Each powered joint of a leg exoskeleton has a frameless motor on top of a gear unit. This part holds the stator and the rotor's lower bearing in line with the gear.

Datum: the gear unit's flange face, z toward the motor.
- Gear unit: flange 93 mm across, six M5 through-bolts on 82 mm, spigot 71.97 mm across and 8 mm high, with an O-ring 72 × 1 at its foot that keeps the grease in.
- Bearing 15 × 24 × 5, underside at z = 9.5. It takes 110 N of thrust both ways.
- Stator 69 mm across, stack from z = 17.5 to 30.5. End turns stand out 3.5 mm at both ends, between radii 22 and 32.5. Torque 1.5 N m.
- A lid closes it at z = 36. Three motor leads leave sideways just under the lid.
- Room: 110 mm across.
- 400 a year.

Everything here depends on one axis, so I turn the part from 7075 bar from both ends and mill only the bolt holes and the lead notch. Aluminium also carries the motor's heat to the outside.

The outside matches the 93 mm flange. A 72 mm bore fits the gear's spigot, with a recess 0.8 mm deep that squeezes the O-ring.

The bearing is pressed into a 23.996 mm seat. A shoulder 1.2 mm thick takes thrust one way, and a groove for a thin retaining ring takes it the other way.

The stator rests on a 1 mm ledge in a 69.04 mm bore, which leaves 0.02 mm all round for retaining compound. At 1.5 N m the compound carries only 43 N round the stack. Below the ledge a channel goes down to z = 13.5 and clears the end turns by 0.5 mm. The web under it is still 5.2 mm thick. The notch for the leads is 11 mm wide and 9 mm deep.

The part in CadQuery (millimetres):

```python
"""Motor housing. The gear unit's flange face lies at z = 40 here, so every height is 40 more than in the brief."""

import cadquery as cq

GEAR_D = 93
GEAR_SPIGOT_D = 72
GEAR_FLANGE = 40
GEAR_TOP = 48
HOUSING_TOP = 76
STATOR_D = 69
STACK_Z = (57.5, 70.5)
GLUE_GAP = 0.02
ROTOR_BEARING_Z = (49.5, 72.5)
ROTOR_SEAT_R = 11.998
BORE_RING_Z = ROTOR_BEARING_Z[0] + 5
BORE_RING_T = 0.65
RING_GROOVE_R = 12.4
RING_PLAY = 0.05
RING_GROOVE_Z = (BORE_RING_Z - RING_PLAY, BORE_RING_Z + BORE_RING_T + RING_PLAY)
CHANNEL_R, CHANNEL_Z = (17.5, STATOR_D / 2 + GLUE_GAP - 1), (53.5, 56.4)  # room for the end turns, round the bearing's boss

r, spigot, bore, seat = GEAR_D / 2, GEAR_SPIGOT_D / 2, STATOR_D / 2 + GLUE_GAP, ROTOR_BEARING_Z[0]
(inner, outer), (floor, mouth) = CHANNEL_R, CHANNEL_Z

housing = (
    cq.Workplane("XZ")
    .polyline([
        (r - 0.5, GEAR_FLANGE), (r, GEAR_FLANGE + 0.5), (r, HOUSING_TOP - 0.5), (r - 0.5, HOUSING_TOP),
        (bore + 0.5, HOUSING_TOP), (bore, HOUSING_TOP - 0.5), (bore, STACK_Z[0]), (outer, STACK_Z[0]),
        (outer, floor), (inner, floor), (inner, mouth),
        (12.3, mouth), (ROTOR_SEAT_R, mouth - 0.3), (ROTOR_SEAT_R, seat), (10.5, seat), (10.5, GEAR_TOP + 0.3),  # bearing 6802
        (spigot, GEAR_TOP + 0.3), (spigot, GEAR_FLANGE + 0.8),
        (spigot + 1.3, GEAR_FLANGE + 0.8), (spigot + 1.3, GEAR_FLANGE),  # O-ring 72 x 1
    ])
    .close()
    .revolve(360, (0, 0), (0, 1))
)

ring_groove = (
    cq.Workplane("XY", origin=(0, 0, RING_GROOVE_Z[0]))
    .circle(RING_GROOVE_R)
    .extrude(RING_GROOVE_Z[1] - RING_GROOVE_Z[0])
)

case_bolts = (
    cq.Workplane("XY", origin=(0, 0, GEAR_FLANGE))
    .polarArray(82 / 2, 0, 360, 6)
    .circle(5.5 / 2)
    .extrude(HOUSING_TOP - GEAR_FLANGE)
)

# way out for the motor's leads
leads = (
    cq.Workplane("XY", origin=(0, -r, HOUSING_TOP - 9))
    .box(2 * 5.5, r - bore + 2, 9, centered=(True, False, False))
)

result = housing.cut(ring_groove).cut(case_bolts).cut(leads)
```
